Ice drops from a crusher inside a refrigerator door and has to reach a flap above the user's glass. Design the passage between them.

Datum: the centre of the passage's lower end. A round soft pad, 56 mm across, closes that end; it lies square to a line that leans back 42 degrees from the vertical. The crusher's outlet is 40 mm wide and 45 mm from front to back, centred 75 mm behind and 83 mm above the datum. The floor of the ice room lies about 79 mm above. In between, the passage crosses a plastic case and foam, whose holes will be cut to suit it.

Cubes measure 16 mm; crushed ice and some meltwater come too. Nothing may lodge. The top is at −18 °C and the bottom at room temperature, so it should carry little heat. It touches food ice. 100,000 a year.

A straight round passage has no corner for ice to lodge in, so this is a plain tube: PVC, 56 mm outside with a 2 mm wall, sawn to length. PVC conducts little heat from the room to the ice, and a sawn tube needs no mould. It must be a rigid food-contact grade, as common pipe may hold stabilisers that don't belong in ice.

The 52 mm bore is more than three cubes across, which makes it hard for them to bridge.

The tube follows the given lean, so ice slides down a slope of 48 degrees. Its lower end is cut square and gives the pad a flat ring to press on. The upper end is cut at 42 degrees and so lies level under the crusher. That cut opens the bore to 52 × 70 mm, against an outlet of 40 × 45 mm; only the outlet's two rear corners reach about 1 mm over the tube's rim.

On its axis the tube is 110 mm long. That brings the level end 82 mm above the datum, about 3 mm over the ice room's floor and 1 mm under the outlet.

CAD program (FreeCAD, mm):

```python
"""Chute, drawn upright from the centre of its lower end, with +Y to the rear; in the door it leans back 42 degrees.

CHUTE_END (y, z) and ICE_ROOM (left, right, bottom, top) are places in the refrigerator, with heights from the floor.
"""

import FreeCAD as App
import Part
from FreeCAD import Vector
from math import cos, radians

CHUTE_D = 56
CHUTE_WALL = 2
CHUTE_END = (-40, 1295)
CHUTE_LEAN = 42
ICE_ROOM = (-350, -97, 1372, 1635)


def tube(d, wall, length):
    outer = Part.makeCylinder(d / 2, length)
    return outer.cut(Part.makeCylinder(d / 2 - wall, length))


CHUTE_L = (ICE_ROOM[2] + 5 - CHUTE_END[1]) / cos(radians(CHUTE_LEAN))
d = CHUTE_D
wall = CHUTE_WALL
length = CHUTE_L
angle = CHUTE_LEAN

above = Part.makeBox(4 * d, 4 * d, 2 * d, Vector(-2 * d, -2 * d, 0))
above.rotate(Vector(0, 0, 0), Vector(1, 0, 0), angle)
above.translate(Vector(0, 0, length))

result = tube(d, wall, length + d).cut(above)
Part.show(result)
```
